A drone stands on two skids, each with two legs that lean inward by 11°. Distances run up the leg from the skid's axis.

- Foot: a fitting with a shoulder at 24 mm and a spigot 25.7 mm across, 34 mm long; an M5 bolt crosses at 42 mm.
- Middle: a brace sits on the inner side. An M6 screw at 398 mm comes from outside, in a 10 mm sleeve that beds on the leg's inner wall.
- Top: a half-round seat of 30.1 mm in the frame, open to the outside, with M6 screws from outside at 744 and 772 mm. They also pass through a plastic plug in the leg's bore, 25.7 mm across, which keeps them from crushing the tube. Its cap adds 2 mm, and a cover lies on the frame above it, so the leg may reach up to 786 mm.
- Hard landing: 1.2 kN upward at the foot.
- A bent leg is changed on site.
- Wet pavements; 1,200 a year.

Spigot and seat point to a standard tube, 30 x 2 mm. In 6061-T6 it is sawn to 761 mm, from the foot's shoulder to 785 mm, and drilled in a jig. A straight, cheap piece is right for something that is meant to be changed.

The lean turns 1.2 kN into 229 N across the leg. At the brace, 398 mm up, that makes 91 N m. Here the holes also take metal from both outer fibres, so the stress is about 130 MPa, where the plain tube would have 79 MPa. It is still under half of the yield strength.

The M6 screws' holes are 6.6 mm right through, and the foot bolt's are 5.5 mm. At the brace, the outer wall alone is opened to 10.2 mm for the sleeve, which then stands on the inner wall and takes the screw's clamping force. All holes lie in one plane, so one clamping in the jig does them all.

CAD program (build123d, mm):

```python
"""Leg."""

import math
from build123d import *

CLEAR = {3: 3.4, 4: 4.5, 5: 5.5, 6: 6.6, 8: 9}
SPACER_HOLE = 10.2
LEG_LEAN = 11
LEG_D = 30
LEG_WALL = 2
FOOT_D = 56
SKID_Z = FOOT_D / 2
TEE_SHOULDER = 24
TEE_BOLT = 42
LEG_TOP = 785
LEG_SCREWS = (744, 772)
BAR_Z = 419
BAR_LEG = round((BAR_Z - SKID_Z) / math.cos(math.radians(LEG_LEAN)))


def turned(profile):
    """A solid of revolution about Z from (radius, z) points."""
    with BuildPart() as part:
        with BuildSketch(Plane.XZ):
            Polygon(*profile, align=None)
        revolve(axis=Axis.Z)
    return part.part


def ring(bore, outside, length):
    return turned([(bore / 2, 0), (outside / 2, 0), (outside / 2, length), (bore / 2, length)])


def bored(d, depth, lead=0.0, point=False):
    """The room of a hole that goes down from z = 0, with a lead-in chamfer or a drill's point."""
    r = d / 2
    mouth = [(0, 0), (r + lead, 0), (r, -lead)] if lead else [(0, 0), (r, 0)]
    return turned([*mouth, (r, -depth), (0, -depth - (r * math.tan(math.radians(20)) if point else 0))])


X_OUT = Rot(0, 90, 0)


def cross_holes(heights, d):
    """Holes along X through the axis."""
    return [Pos(0, 0, z) * X_OUT * Solid.make_cylinder(d / 2, 100, Plane((0, 0, -50))) for z in heights]


with BuildPart() as part:
    with Locations((0, 0, TEE_SHOULDER)):
        add(ring(LEG_D - 2 * LEG_WALL, LEG_D, LEG_TOP - TEE_SHOULDER))
    add(cross_holes([TEE_BOLT], CLEAR[5]) + cross_holes([BAR_LEG, *LEG_SCREWS], CLEAR[6]), mode=Mode.SUBTRACT)
    with Locations(Pos(LEG_D / 2, 0, BAR_LEG) * X_OUT):  # the sleeve's way in, through the outer wall alone
        add(bored(SPACER_HOLE, LEG_D / 2), mode=Mode.SUBTRACT)

result = part.part
```
